- Job: anchor the guide screw of a wheel suspension's spring, and carry the rubber pad that stops the arm as it droops.
- Datum: top of the 4 mm steel chassis plate, on the guide's axis.
- Below: an M6 x 10 screw through the plate.
- Above: a shoulder screw, 8 mm shoulder, with 11 mm of M6 thread.
- Rubber pad, 16 mm in diameter and 3 mm thick, lies on top round the shoulder.
- The arm's tail hangs over it, underside 40 mm up at ride height. The arm pivots 220 mm away and must meet the pad after drooping 4.5°.
- Greatest pull on the guide: about 350 N upward, on a bump.
- Tightened with an ordinary spanner.
- 200 a year.

The height follows from the droop. The pad's far edge lies 228 mm from the pivot, where 4.5° lowers the tail by 228 × sin 4.5° = 18 mm. From 40 mm, less 18 and the pad's 3, the boss is 19 mm high.

One M6 thread runs right through and takes both screws. The lower one enters 6 mm and the upper 11, so 2 mm stays free between their tips and each can clamp. Six millimetres of M6 in steel is ample for 350 N.

I make it from 17 mm hexagon bar in free-cutting steel: cut to length, faced, drilled and tapped. The bar's flats serve the spanner as they are, and 17 mm is just wide enough to support the whole 16 mm pad. Zinc plating keeps rust off.

CAD program (FreeCAD, mm):

```python
"""Spring boss."""

import FreeCAD as App
import Part
from FreeCAD import Vector
from math import cos, radians, sin

BOSS_AF = 17
BOSS_H = 19


def make_pillar(af, length, thread):
    """Hexagon bar, tapped at both ends."""
    r = af / 2 / cos(radians(30))
    corners = [Vector(r * cos(radians(60 * i)), r * sin(radians(60 * i)), 0) for i in range(6)]
    outline = Part.makePolygon(corners + corners[:1])
    pillar = Part.Face(outline).extrude(Vector(0, 0, length))
    hole = Part.makeCylinder(thread / 2, length + 2, Vector(0, 0, -1))
    return pillar.cut(hole)


SPRING_BOSS = (BOSS_AF, BOSS_H, 6)

result = make_pillar(*SPRING_BOSS)
Part.show(result)
```
